A sliding roller deck is a welded frame about 2.3 m wide, and it's bolted between two carriages that run on fixed tracks. Weldments vary, so the gap between frame and carriage has to be made up at assembly. Nominally it is 3 mm.

At each end of a carriage, four M12 screws go through the frame's side plate into the carriage, in a rectangle of 35 x 48 mm. Each clamps with about 35 kN. With the deck run out and loaded, a group of four must carry 12 kN across the joint without slipping. The carriage ends 37.5 mm from the rectangle's centre. 160 a year at the nominal size.

What's wanted is a flat packer that can be swapped for a thicker or thinner one, so it is laser-cut from sheet and has no features besides its holes. The nominal piece is 3 mm S235, 65 x 78 mm with 3 mm corners.

One piece lies under all four screws, which keeps the joint flat and leaves no loose washers to drop. The holes are 14 mm, 2 mm over the screws, to allow for the frame's errors along the joint too. From hole centre to edge is 15 mm, and the piece ends 5 mm short of the carriage's end.

The joint holds by friction: 4 x 35 x 0.15 = 21 kN against 12 kN. The shim is zinc-plated against rust, which puts a far thinner layer into the joint than paint would.

The part in build123d (millimetres):

```python
"""Deck shim."""

import functools
import math
from collections import namedtuple
from build123d import *

Holes = namedtuple("Holes", "plane points d depth tapped through head", defaults=(False, False, None))  # head: a counterbore, (d, depth)
X, Y, Z = Vector(1, 0, 0), Vector(0, 1, 0), Vector(0, 0, 1)
SIDES = (-1, 1)


def facing(way, x=0, y=0, z=0):
    """The plane through a point that looks along way."""
    return Plane((x, y, z), x_dir=Y if abs(way.X) > 0.9 else X - way * way.X, z_dir=way)


def polar(r, angle):
    return r * math.cos(math.radians(angle)), r * math.sin(math.radians(angle))


def grid_of(across, along, x=0, y=0):
    return [(x + a * across / 2, y + b * along / 2) for a, b in ((1, 1), (-1, 1), (-1, -1), (1, -1))]


PITCH = {3: 0.5, 4: 0.7, 5: 0.8, 6: 1, 8: 1.25, 10: 1.5, 12: 1.75, 16: 2, 20: 2.5, 24: 3}
DRILL_POINT = 140
EDGE_BREAK = 0.3  # x 45 degrees, dressed by hand on the cut edges that stay open to the hand
TABLE_Z = 2120
TABLE_T = 30
SEAT_PAD_T = 10
LEG, LEG_WALL, LEG_GAP = 200, 6, 1180
TIE = 180
TIE_WALL = 5
FOOT_T = 20
LOWER_ARM = 1300
EYE_W = 50
EYE_REACH = 80
ROOT_GAP = 3
DRIVE_ROD_W = 80
DRIVE_ROD_WALL = 5
CHAIN_PITCH = 9.525  # ISO 606 06B
TINE_PITCH = 12 * CHAIN_PITCH
JAW_PLATE_L = 630
JAW_TUBE = 30  # inside the plate; it takes the tines' twist to the arms
CONVEYOR_HALF = 473
BELT_W = 700
BELT_T = 3
DRUM_D = 113
CHANNEL_H = 110
CHANNEL_T = 3
CHANNEL_RISE = 60
BED_T = 3
BED_SHORT = 75
TAKE_UP_T = 10
TAKE_UP_W = 36
AXLE_FLATS, TORQUE_PLATE_T = 20, 15  # a drum motor's axle lies with its flats in two forked plates
RETURN_D, RETURN_HALF, HANGER_T, HANGER_H = 50, 425, 6, 52  # rollers under the low belt's lower run
SENSOR_D = 18
SENSOR_TAB_T = 4
SENSOR_TAB_H = 50
SENSOR_Z = 32
PICK_X = 2845
PICK_Z = 2420
ROLLERS = 16
ROLLER_DROP = 36
DRIVE_CHAIN_SPAN, DRIVE_CHAIN_SLOPE, CHAIN_TAKE_UP = 33 * CHAIN_PITCH, -40, 12  # 84 links
ROLLER_XS = [TINE_PITCH * (k - (ROLLERS - 1) / 2) for k in range(ROLLERS)]
HEAD_ROLLER = Vector(PICK_X + ROLLER_XS[0], 0, PICK_Z)
PICK_MOTOR = HEAD_ROLLER + Plane.XZ.from_local_coords(polar(DRIVE_CHAIN_SPAN, DRIVE_CHAIN_SLOPE))
END_STOP_W = 400
END_STOP_T = 8
END_STOP_FOOT = 2270
END_STOP_TOP = 2540
MOTOR_PLATE_W, MOTOR_PLATE_H, MOTOR_PLATE_T = 240, 390, 10
INCLINE_HEAD, INCLINE, INCLINE_SPAN = Vector(3812, 0, 2395), 21, 1620
LOW_HEAD, LOW_SPAN, LOW_MODULES = Vector(5470, 0, 1785), 7106, 3
GUIDE_Y = 290
GUIDE_T = 6
POST = 50
POST_WALL = 2.5
PAD_T = 6
PAD_LIP, PAD_ANCHOR = 30, 78  # the anchor stands outside the leg, clear of the ties
PICK_LEGS, INCLINE_LEGS, LOW_LEGS = (PICK_X - 7 * TINE_PITCH, PICK_X + 7 * TINE_PITCH), (3870, 4530, 5190), (5490, 7550, 10490, 12550)


def incline_underside(x):
    return INCLINE_HEAD.Z - (x - INCLINE_HEAD.X) * math.tan(math.radians(INCLINE)) - (CHANNEL_H - CHANNEL_RISE) / math.cos(math.radians(INCLINE))


HOUSE_HALF = 1200
HOUSE_H = 2950
HOUSE_L = 3450
FRAME = 100
FRAME_WALL = 3
SKIN_T = 1.5
HEAD_RAIL_WALL = 6
HOUSE_POSTS, SILL_Z, CHUTE_SILL_Z = (50, 2380, 3220), 1817, 1980
CROSS_W = 1400
CROSS_HALF = 790
CROSS_SPAN = 2550
Guide = namedtuple("Guide", "size length carriage screw rows shim")  # a bought rack axis
DECK_AXIS, LIFT_AXIS = Guide(60, HOUSE_L, 400, 12, (360, 290), 3), Guide(120, HOUSE_H - 140, 400, 16, (350, 280), 3)  # shims are picked to suit the weldments
DECK_L = 2250
DECK_BAR_H = 130
DECK_BAR_T = 10
DECK_HALF = HOUSE_HALF - 0.75 * DECK_AXIS.size - DECK_AXIS.shim - DECK_BAR_T
DECK_ROLLERS = 12
DECK_PITCH = 156
DECK_FIRST = 480
DRIVER_AT = (560, 114)
AXLES_OF = {"pick": (CONVEYOR_HALF - CHANNEL_T, 15, 8), "drum": (CONVEYOR_HALF - CHANNEL_T, 25, 12), "cross": (CROSS_HALF - CHANNEL_T, 25, 12),
            "return": (RETURN_HALF, 15, 8), "deck": (DECK_HALF, 15, 8)}  # half length, d, thread
BRACE_Z, OUTRIGGER_L = 650, 880
PLATFORM_X = 3550
PLATFORM_L = 1700
PLATFORM_W = 1800
PLATFORM_T = 5
CHEEK_T = 12
TUBES = {
    "drive rod": (DRIVE_ROD_W, EYE_W, DRIVE_ROD_WALL, LOWER_ARM - 2 * (EYE_REACH + ROOT_GAP)),
    "jaw tube": (JAW_TUBE, JAW_TUBE, 2, JAW_PLATE_L - 20),
    "pedestal leg": (LEG, LEG, LEG_WALL, TABLE_Z - SEAT_PAD_T - TABLE_T - FOOT_T),
    "pedestal tie": (TIE - 30, TIE, TIE_WALL, LEG_GAP - LEG),
    "pedestal joist": (100, 150, TIE_WALL, LEG_GAP - TIE + 30),
    "pick leg": (POST, POST, POST_WALL, PICK_Z + ROLLER_DROP - CHANNEL_H - PAD_T),
    "low leg": (POST, POST, POST_WALL, LOW_HEAD.Z + CHANNEL_RISE - CHANNEL_H - PAD_T),
    **{f"{name} incline leg": (POST, POST, POST_WALL, incline_underside(x) - PAD_T, -INCLINE) for name, x in zip(("long", "middle", "short"), INCLINE_LEGS)},
    "cross tie": (POST, POST, POST_WALL, 2 * (CONVEYOR_HALF - POST)),
    "pick tie": (POST, POST, POST_WALL, PICK_LEGS[1] - PICK_LEGS[0] - POST),
    "incline tie": (POST, POST, POST_WALL, INCLINE_LEGS[1] - INCLINE_LEGS[0] - POST),
    "end tie": (POST, POST, POST_WALL, LOW_LEGS[1] - LOW_LEGS[0] - POST),
    "middle tie": (POST, POST, POST_WALL, LOW_LEGS[2] - LOW_LEGS[1] - POST),
    "bed bearer": (POST, POST, POST_WALL, 2 * (CONVEYOR_HALF - CHANNEL_T)),
    "cross bed bearer": (POST, 80, FRAME_WALL, 2 * (CROSS_HALF - CHANNEL_T)),
    "housing post": (FRAME, FRAME, FRAME_WALL, HOUSE_H - FRAME - PAD_T),
    "lift post": (FRAME, FRAME, 2 * FRAME_WALL, HOUSE_H - FRAME - PAD_T),
    "housing head rail": (FRAME, FRAME, HEAD_RAIL_WALL, HOUSE_POSTS[2] + FRAME / 2),
    "housing side rail": (FRAME, FRAME, FRAME_WALL, HOUSE_POSTS[1] - HOUSE_POSTS[0] - FRAME),
    "housing short rail": (FRAME, FRAME, FRAME_WALL, HOUSE_POSTS[2] - HOUSE_POSTS[1] - FRAME),
    "housing cross rail": (FRAME, FRAME, FRAME_WALL, 2 * HOUSE_HALF - FRAME),
    "platform beam": (FRAME, FRAME, 5, 2 * (HOUSE_HALF - 0.75 * LIFT_AXIS.size - LIFT_AXIS.shim - CHEEK_T)),
    "platform riser": (FRAME - 20, FRAME - 20, FRAME_WALL, 310),
    "platform bearer": (FRAME, POST, 4, PLATFORM_L - 2 * POST),
    "platform rim": (POST, POST, POST_WALL, PLATFORM_L),
    "outrigger": (POST, POST, POST_WALL, OUTRIGGER_L),
    "outrigger brace": (POST, POST, POST_WALL, (BRACE_Z - PAD_T - POST) * math.sqrt(2), 45, -45),
    "deck tie": (70, 30, FRAME_WALL, 2 * DECK_HALF),
}


def outline(circles):
    """The face that a band encloses which runs anticlockwise round circles (u, v, r); a negative r is a hollow corner."""
    touches = []
    for (u, v, r), (p, q, s) in zip(circles, circles[1:] + circles[:1]):
        out = math.degrees(math.atan2(q - v, p - u) - math.acos((r - s) / math.hypot(p - u, q - v)))
        touches.append((Vector(u, v) + Vector(polar(r, out)), Vector(p, q) + Vector(polar(s, out))))
    with BuildSketch() as sketch:
        with BuildLine():
            for (start, end), (onward, _) in zip(touches, touches[1:] + touches[:1]):
                Line(start, end)
                TangentArc(end, onward, tangent=end - start)
        make_face()
    return sketch.sketch


def corners(u0, u1, v0, v1, r):
    return [(u0 + r, v0 + r, r), (u1 - r, v0 + r, r), (u1 - r, v1 - r, r), (u0 + r, v1 - r, r)]


def turned(profile):
    """A solid of revolution about z, from its section in (diameter, z)."""
    with BuildPart() as body:
        with BuildSketch(Plane.XZ):
            Polygon(*[(d / 2, z) for d, z in profile], align=None)
        revolve(axis=Axis.Z)
    return body.part


def drill(*patterns):
    """Drills, taps and counterbores patterns of holes in the part that is being built."""
    for holes in patterns:
        d, depth = holes.d, holes.depth
        section = [(0, 1), (holes.head[0], 1), (holes.head[0], -holes.head[1]), (d, -holes.head[1])] if holes.head else [(0, 1), (d, 1)]
        if holes.through:
            section += [(d, -depth - 1), (0, -depth - 1)]
        else:
            section += [(d, -depth)]
            if holes.tapped:
                d, depth = d - PITCH[d], depth + 3 * PITCH[d]
                section += [(d, -holes.depth), (d, -depth)]
            section += [(0, -depth - d / 2 / math.tan(math.radians(DRILL_POINT / 2)))]
        tool = turned(section)
        with Locations(holes.plane), Locations(*holes.points):
            add(tool, mode=Mode.SUBTRACT)


def plate(flat, thickness, *patterns, centred=False, dressed=False):
    with BuildPart() as piece:
        extrude(flat, thickness / 2 if centred else thickness, dir=Z, both=centred)
        if dressed:
            chamfer([edge for face in piece.faces().filter_by(Plane.XY) for edge in face.outer_wire().edges()], EDGE_BREAK)
        drill(*patterns)
    return piece.part


def blank(length, width, corner=0, holes=(), d=0):
    with BuildSketch() as flat:
        Rectangle(length, width)
        if corner:
            fillet(flat.vertices(), corner)
        if holes:
            with Locations(*holes):
                Circle(d / 2, mode=Mode.SUBTRACT)
    return flat.face()


BEDS = {"incline": (INCLINE_SPAN - 2 * BED_SHORT, BELT_W), "low": ((LOW_SPAN - 2 * BED_SHORT) // LOW_MODULES, BELT_W), "cross": (CROSS_SPAN - 2 * BED_SHORT, CROSS_W)}


def guide_bracket_flat():
    reach = CONVEYOR_HALF - GUIDE_Y - GUIDE_T
    with BuildSketch() as flat:
        Polygon((0, -60), (0, 45), (reach, 45), (reach, 70), (-25, 70), (-25, -60), align=None)
        fillet(flat.vertices().group_by(Axis.X)[0], 10)
    return flat.face()


def gearmotor_screws(size):
    return grid_of(0.7 * size, 0.7 * size)


def motor_centre(guide):
    """Where the pinion lies in a carriage: along it, and above the track's seat."""
    return guide.carriage / 2, 1.55 * guide.size


def carriage_screws(guide):
    return [p for row in guide.rows for p in grid_of(row, 0.8 * guide.size, guide.carriage / 2, 1.6 * guide.size)]


def shim_middle(guide, side):
    """The middle of the four screws at one end of a carriage."""
    return guide.carriage / 2 + side * sum(guide.rows) / 4, 1.6 * guide.size


GEARMOTOR, LIFT_GEARMOTOR = 100, 180
LIFT_SHIM_FROM, LIFT_SHIM_L = 40, 155  # from the gear motor's shaft
GEARMOTOR_SCREW = {GEARMOTOR: (8, 100), LIFT_GEARMOTOR: (12, 200)}
SPLINE_D = 54
DECK_ROLLER_Z, DECK_TIE_Z = -28, -38  # from the track's seat
DRIVER_TAPS = Holes(facing(-Z), [(s * 90, 0) for s in SIDES], 8, 12, True)
DECK_ROLLER_XS = [DECK_FIRST + k * DECK_PITCH for k in range(DECK_ROLLERS)]


def motor_plate_flat():
    with BuildSketch() as flat:
        add(blank(MOTOR_PLATE_W, MOTOR_PLATE_H, 5))
        with Locations((0, PICK_MOTOR.Z - PICK_Z - ROLLER_DROP + CHANNEL_H + MOTOR_PLATE_H / 2)), Locations(*gearmotor_screws(GEARMOTOR)):
            SlotCenterToCenter(CHAIN_TAKE_UP, 10, rotation=DRIVE_CHAIN_SLOPE, mode=Mode.SUBTRACT)
    return flat.face()


def torque_plate_flat():
    """Its fork is open toward the belt's head, and the belt pulls the axle home."""
    axle = AXLES_OF["drum"][1]
    with BuildSketch() as flat:
        with Locations((8, 0)):
            RectangleRounded(64, 76, 5)
        with Locations((axle / 2, 0)):
            Rectangle(2 * axle, AXLE_FLATS + 0.3, align=(Align.MAX, Align.CENTER), mode=Mode.SUBTRACT)
    return flat.face()


def shim_flat(guide):
    """It lies under the four screws at one end of a carriage."""
    screws = grid_of((guide.rows[0] - guide.rows[1]) / 2, 0.8 * guide.size)
    return blank(*(2 * v + 2.5 * guide.screw for v in screws[0]), 3, screws, guide.screw + 2)


def lift_shim_flat():
    """It reaches on under two of the gear motor's screws, so that they too clamp the platform's cheek on metal."""
    along, above = motor_centre(LIFT_AXIS)
    middle = Vector(shim_middle(LIFT_AXIS, 1))
    carriage = [Vector(p) - middle for p in carriage_screws(LIFT_AXIS) if p[0] > along]
    with BuildSketch() as flat:
        with Locations(Vector(along, above) - middle):
            with Locations((LIFT_SHIM_FROM, 0)):
                RectangleRounded(LIFT_SHIM_L, LIFT_GEARMOTOR, 3, align=(Align.MIN, Align.CENTER))
            with Locations(*[p for p in gearmotor_screws(LIFT_GEARMOTOR) if p[0] > 0]):
                Circle(GEARMOTOR_SCREW[LIFT_GEARMOTOR][0] / 2 + 1, mode=Mode.SUBTRACT)
        with Locations(*carriage):
            Circle(LIFT_AXIS.screw / 2 + 1, mode=Mode.SUBTRACT)
    return flat.face()


def deck_bar_flat():
    with BuildSketch() as flat:
        add(outline(corners(0, DECK_L, DECK_TIE_Z - 22, DECK_BAR_H + 12, 12)))
        with Locations(*carriage_screws(DECK_AXIS)):
            Circle(7, mode=Mode.SUBTRACT)
        with Locations(*[(x, DECK_ROLLER_Z) for x in DECK_ROLLER_XS], *[Vector(DRIVER_AT) + p for p in DRIVER_TAPS.points]):
            Circle(5, mode=Mode.SUBTRACT)
    return flat.face()


def platform_cheek_flat():
    reach = PLATFORM_X + PLATFORM_L - HOUSE_POSTS[2] - FRAME / 2
    with BuildSketch() as flat:
        Polygon((90, 0), (reach - 560, 0), (reach, 200), (reach, 300), (420, 300), (300, LIFT_AXIS.carriage), (90, LIFT_AXIS.carriage), align=None)
        fillet(flat.vertices(), 12)
        with Locations(*[(z, x) for x, z in carriage_screws(LIFT_AXIS)]):
            Circle(9, mode=Mode.SUBTRACT)
        with Locations(motor_centre(LIFT_AXIS)[::-1]):
            Circle(SPLINE_D / 2 + 4, mode=Mode.SUBTRACT)
            with Locations(*gearmotor_screws(LIFT_GEARMOTOR)):
                Circle(7, mode=Mode.SUBTRACT)
    return flat.face()


RETURN_Z, HANGER_Z = -DRUM_D / 2 - BELT_T - RETURN_D / 2, CHANNEL_RISE - CHANNEL_H - HANGER_H / 2  # from the drums' axes
PANEL_LOW = (PAD_T + FRAME, SILL_Z - FRAME / 2)
FLATS = {  # outline and thickness of the plain laser-cut pieces
    "stand pad": (lambda: blank(70, 70 + 2 * PAD_LIP, 8, [(0, PAD_ANCHOR - PAD_LIP)], 14), PAD_T),
    "housing pad": (lambda: blank(FRAME, 180, 8, [(0, 65)], 18), PAD_T),
    "motor plate": (motor_plate_flat, MOTOR_PLATE_T),
    "end stop": (lambda: blank(END_STOP_W, END_STOP_TOP - END_STOP_FOOT, 10), END_STOP_T),
    "torque plate": (torque_plate_flat, TORQUE_PLATE_T),
    "roller hanger": (lambda: blank(50, HANGER_H, 3, [(0, RETURN_Z - HANGER_Z)], 9), HANGER_T),
    "deck shim": (functools.partial(shim_flat, DECK_AXIS), DECK_AXIS.shim),
    "lift shim": (lift_shim_flat, LIFT_AXIS.shim),
    "take-up lug": (lambda: blank(TAKE_UP_W, TAKE_UP_W, 2), TAKE_UP_T),
    "sensor tab": (lambda: blank(36, SENSOR_TAB_H, 3, [(0, SENSOR_Z - SENSOR_TAB_H / 2)], SENSOR_D + 0.5), SENSOR_TAB_T),
    **{f"{name} bed": (functools.partial(blank, *size), BED_T) for name, size in BEDS.items()},
    "guide bracket": (guide_bracket_flat, PAD_T),
    "side panel": (lambda: blank(TUBES["housing side rail"][3] / 2, PANEL_LOW[1] - PANEL_LOW[0]), SKIN_T),  # two to a wall, as sheet is 1500 wide
    "end panel": (lambda: blank(TUBES["housing cross rail"][3] / 2, PANEL_LOW[1] - PANEL_LOW[0]), SKIN_T),
    "upper panel": (lambda: blank(TUBES["housing cross rail"][3], HOUSE_H - SILL_Z - 1.5 * FRAME), SKIN_T),
    "chute panel": (lambda: blank(TUBES["housing cross rail"][3], HOUSE_H - CHUTE_SILL_Z - 1.5 * FRAME), SKIN_T),
    "tall panel": (lambda: blank(HOUSE_H - FRAME - PANEL_LOW[0], TUBES["housing short rail"][3]), SKIN_T),
    "deck bar": (deck_bar_flat, DECK_BAR_T),
    "platform cheek": (platform_cheek_flat, CHEEK_T),
    "platform plate": (lambda: blank(PLATFORM_L / 2, PLATFORM_W), PLATFORM_T),  # in two halves
}


def cut_plate(name, *patterns, centred=True, dressed=False):
    flat, thickness = FLATS[name]
    return plate(flat(), thickness, *patterns, centred=centred, dressed=dressed)


result = cut_plate('deck shim')
```
